Job: a hand lever that lifts a roller pump's lid by at least 15 mm and holds it shut against the tube, taken as 100 N upward until measured.

Take the lever's pivot as datum. It is a 6 mm journal, square to the pump's front. The lid slides vertically and has a level slot for a 5 mm pin, which the lever carries. Lever and clearances share a gap 5.6 mm deep between pump body and lid. The body has a level step 13 mm below the pivot, on both sides, on which the lever can rest. The step ends 30 mm out from the pivot, where a notch 14.5 mm deep lets a finger under the lever. The pump reaches 47.5 mm to either side of the pivot.

A reed switch behind the lever, 26 mm from the pivot, must sense a 3 × 1 mm magnet when the lid is locked. Saline gets everywhere. Users work it with one finger, several times a day. 150 a year.

A crank that stops past dead centre needs no latch: the tube's own push holds it against its stop. With 8 mm of throw and 10° past centre at both ends, the lid lifts 2 × 8 × cos 10° = 15.8 mm. Even with 100 N at the full throw, a finger 40 mm out needs only 20 N.

The plate is 5 mm stainless 304, laser cut and tumbled, which leaves 0.6 mm of the gap for play. Both pin holes are drilled in one jig, because their distance sets the throw. The crank hole is then reamed to 4.98 mm for a pressed pin, and has about 2.5 mm of metal on either side, toward the pivot and toward the rim.

The outline tapers from a radius of 13 mm at the hub to 6 at the tip, with edges 10° off the lever's axis. At each end of its swing the lower edge therefore lies flat on the step. The magnet's seat is 26 mm out, in the rear face.

The model, in CadQuery:

```python
"""Lid lever. Half a turn lifts the lid. Its crank goes past dead centre at both ends, so that the tube's push holds it shut.."""

import math
import cadquery as cq

TIGHT = {4: 3.98, 5: 4.98, 6: 5.97, 8: 7.97}  # reamers for m6 dowels that are pressed in
LEVER_T = 5
LEVER_HUB = 13
LEVER_TIP = 6
LEVER_PIN = (6, 16.5)
CRANK, CRANK_PIN, PAST_CENTRE = 8, (5, 12), 10
MAGNET = (3, 1)
MAGNET_SEAT = 3.1
MAGNET_R = 26


def sin(angle):
    return math.sin(math.radians(angle))


def cos(angle):
    return math.cos(math.radians(angle))


def tan(angle):
    return math.tan(math.radians(angle))


def polar(r, angle, about=(0, 0)):
    return about[0] + r * cos(angle), about[1] + r * sin(angle)


def lever_blank():
    tip = ((LEVER_HUB - LEVER_TIP) / sin(PAST_CENTRE), 0)
    out = 90 - PAST_CENTRE
    return (
        cq.Workplane("XY")
        .moveTo(*polar(LEVER_HUB, -out))
        .lineTo(*polar(LEVER_TIP, -out, tip))
        .threePointArc(polar(LEVER_TIP, 0, tip), polar(LEVER_TIP, out, tip))
        .lineTo(*polar(LEVER_HUB, out))
        .threePointArc((-LEVER_HUB, 0), polar(LEVER_HUB, -out))
        .close()
        .moveTo(0, 0)
        .circle(LEVER_PIN[0] / 2 + 0.025)
        .moveTo(0, -CRANK)
        .circle(TIGHT[CRANK_PIN[0]] / 2)
        .extrude(LEVER_T)
    )


r = MAGNET_SEAT / 2
magnet_seat = (
    cq.Workplane("XZ", origin=(MAGNET_R, 0, 0))
    .polyline([(0, 0), (r, 0), (r, MAGNET[1]), (0, MAGNET[1] + r / tan(59))])
    .close()
    .revolve(360, (0, 0), (0, 1))
)

result = lever_blank().cut(magnet_seat)
```
